We need the case at the far end of a tether with three live actuator wires. Datum: the middle wire at the case's front face, x inward.

The wires enter through hollow M4 thumbscrews at y = -14, 0 and 14, which push on the case with 35 N each, 57 N at worst. They end in a sliding block: ears 72 wide, 15 high and 7 long, with their front at x = 79 at rest, and a middle 38 wide from x = 75 to 89. Slots 2.5 wide and 5.25 high run through its underside at y = ±20.25.

Two springs, 14.5 across and 76 long as fitted, push the ears back from y = ±28.75 with 58 N each. On overload the block moves 28 mm forward, to a firm stop, at 86 N a spring.

A reed switch, 4 x 18, lies across at (93, -3, -4.75), 2 mm behind a magnet in the block's rear face at y = -7. A 2.4 mm lead enters in front at (12, -6.3), and a 7 mm cable leaves behind and must be held against pulling. The top is closed by a separate lid. Ten a year.

One PA12 powder print combines guides, stops and cable hold, which would otherwise be separate pieces. It measures 114 x 76 x 17 mm, plus a 10 mm tongue for the cable.

The springs stand on a 3 mm front wall in channels 15.5 mm wide. With 86 N at mid-span, 86 x 15.5 / 4 = 333 N mm gives 14 MPa in a strip as high as the channel. Other walls are 1.5 mm.

Two rails run in the block's slots. They are full height up to x = 51 and 5 mm above the floor from there on, so that step stops the ears after 28 mm. Posts at x = 86 hold the block at rest.

The front is 12 mm thick between the springs, with 5 mm seats for melted-in M4 inserts. Printed threads would wear under repeated adjustment.

A cradle holds the reed switch behind the block. The cable is tied round a bar in the tongue, so a tug doesn't reach the terminals. Four pilot holes take the lid's screws.

The model, in OpenSCAD:

```openscad
// Tail case. Its front lies on x = 0 and its underside on z = 0, 9.25 below the middle wire.

$fn = 96;
EPS = 0.01;

PITCH = 10;
LANES = [-PITCH, 0, PITCH];  // outer, middle and inner wire
LEAD_IN = 0.4;
PLAY = 0.25;  // a side, between a printed pocket and what lies in it
GLUE_GAP = 0.2;  // the same, for what is bonded in it
SUIT_CABLE_D = 7;
TIE_W = 2.5;
TIE_T = 1;
TIE_SPAN = 3;
WALL = 1.5;
CASE_CORNER = 3;
POST_D = 6.5;
LIP = [1.2, 2];  // width and height of the rim that locates a lid
SCREW_PILOT = 2.3;
LID_SCREW_L = 9.5;
TENSIONER_D = 4;
TENSIONER_INSERT = [5, 6];
TENSIONER_ROOM = 12;
TENSIONER_LANES = 1.4;  // the three thumbscrews stand this many times PITCH apart, for fingers and a spanner
SPRING_D = 14.5;
SPRING_FITTED = 76;
TAIL_TRAVEL = 28;
TAIL_BAY = 39;  // the width between the springs' rails
TAIL_ROOM = SPRING_D + 4 * PLAY;  // the height inside, and a spring's channel
TAIL_L = 114;
TAIL_W = TAIL_BAY + 2 * TAIL_ROOM + 4 * WALL;
TAIL_H = TAIL_ROOM + WALL;
TAIL_FRONT = 3;  // the wall that the springs stand on
TAIL_RAIL = 5;
TAIL_WIRE = WALL + TAIL_ROOM / 2;
SPRING_Y = (TAIL_BAY + TAIL_ROOM) / 2 + WALL;
BLOCK_AT = TAIL_FRONT + SPRING_FITTED;  // the ears' front
BLOCK_EAR = 7;  // their length
BLOCK_NOSE = 4;  // the middle's length ahead of them
BLOCK_L = 14;  // and in all
GUARD_LEAD = 2.4;
REED = [4, 18];
REED_GAP = 2;
REED_OFFSET = 4;  // along the switch, from its contacts to the magnet, whose pole faces one blade
TAIL_TONGUE = [10, 14];  // the tail cable is tied to it

TAIL_POSTS = [for (side = [-1, 1]) [BLOCK_AT + BLOCK_EAR + POST_D / 2, side * (TAIL_W - POST_D - WALL) / 2]];
BETWEEN_WIRES = PITCH * TENSIONER_LANES / 2;
TAIL_SCREWS = concat([for (side = [-1, 1]) [TENSIONER_ROOM / 2, side * BETWEEN_WIRES]], TAIL_POSTS);
MAGNET_Y = -BETWEEN_WIRES;
REED_AT = [BLOCK_AT - BLOCK_NOSE + BLOCK_L + REED_GAP + REED[0] / 2, MAGNET_Y + REED_OFFSET, WALL + REED[0] / 2 + 1];
GUARD_WAY = [BETWEEN_WIRES + PITCH / 2, WALL + GUARD_LEAD / 2 + PLAY];

// A box that runs onward along x and up from its place, centred across y.
module onward_up(size) {
    translate([0, -size[1] / 2, 0]) cube(size);
}

// The groove round a bar in the tongue, through which a tie holds the cable.
module tie_way() {
    rotate([0, 90, 0])
        linear_extrude(height = TIE_W + 1, center = true)
            difference() {
                circle(r = SUIT_CABLE_D / 2 + TIE_T + 2 * PLAY);
                circle(r = SUIT_CABLE_D / 2);
            }
}

module shell() {
    difference() {
        linear_extrude(height = TAIL_H)
            offset(r = CASE_CORNER)
                translate([CASE_CORNER, CASE_CORNER - TAIL_W / 2])
                    square([TAIL_L - 2 * CASE_CORNER, TAIL_W - 2 * CASE_CORNER]);
        translate([TAIL_FRONT, 0, WALL])
            onward_up([TAIL_L - TAIL_FRONT - WALL, TAIL_W - 2 * WALL, TAIL_ROOM + EPS]);
    }
}

module tensioner_hole() {
    rotate([0, 90, 0]) {
        translate([0, 0, -EPS])
            cylinder(d = TENSIONER_D + 2 * PLAY, h = TENSIONER_ROOM + 2 * EPS);
        translate([0, 0, -EPS])
            cylinder(d = TENSIONER_INSERT[0], h = TENSIONER_INSERT[1] + 1 + EPS);
    }
}

module guard_hole() {
    r = GUARD_LEAD / 2 + GLUE_GAP;
    mouth = r + LEAD_IN + EPS;
    rotate([0, 90, 0])
        translate([0, 0, -EPS]) {
            cylinder(r = r, h = TENSIONER_ROOM + 2 * EPS);
            cylinder(r1 = mouth, r2 = 0, h = mouth);
        }
}

difference() {
    union() {
        shell();
        onward_up([TENSIONER_ROOM, TAIL_BAY, TAIL_H]);
        for (side = [-1, 1]) {
            // rails that guide springs and block; their step ends the block's travel
            translate([0, side * (TAIL_BAY + WALL) / 2, 0]) {
                onward_up([BLOCK_AT + BLOCK_EAR - EPS, WALL, WALL + TAIL_RAIL]);  // clear of the post's corner
                onward_up([BLOCK_AT - TAIL_TRAVEL, WALL, TAIL_H]);
            }
            // posts
            translate([BLOCK_AT + BLOCK_EAR, side * SPRING_Y, 0])
                onward_up([POST_D, TAIL_ROOM, TAIL_H]);
        }
        // the reed switch's cradle
        translate([REED_AT[0] - REED[0] / 2 - LIP[0], REED_AT[1], 0])
            onward_up([REED[0] + 2 * LIP[0], REED[1], REED_AT[2]]);
        // the tongue, rooted in the rear wall
        translate([TAIL_L - WALL / 2, 0, 0])
            onward_up([TAIL_TONGUE[0] + WALL / 2, TAIL_TONGUE[1], TAIL_WIRE - SUIT_CABLE_D / 2]);
    }

    for (y = LANES)
        translate([0, y * TENSIONER_LANES, TAIL_WIRE]) tensioner_hole();
    translate([0, GUARD_WAY[0], GUARD_WAY[1]]) guard_hole();

    translate(REED_AT)
        rotate([90, 0, 0])
            cylinder(r = REED[0] / 2 + GLUE_GAP, h = REED[1] + 2 * EPS, center = true);

    // the cable's way through the rear wall
    translate([TAIL_L - WALL / 2, 0, TAIL_WIRE])
        rotate([0, 90, 0])
            cylinder(r = SUIT_CABLE_D / 2 + PLAY, h = WALL + 2 * EPS, center = true);
    translate([TAIL_L + TAIL_TONGUE[0] / 2, 0, TAIL_WIRE - TIE_SPAN]) tie_way();

    for (at = TAIL_SCREWS)
        translate([at[0], at[1], TAIL_H - LID_SCREW_L])
            cylinder(d = SCREW_PILOT, h = LID_SCREW_L + EPS);
}
```
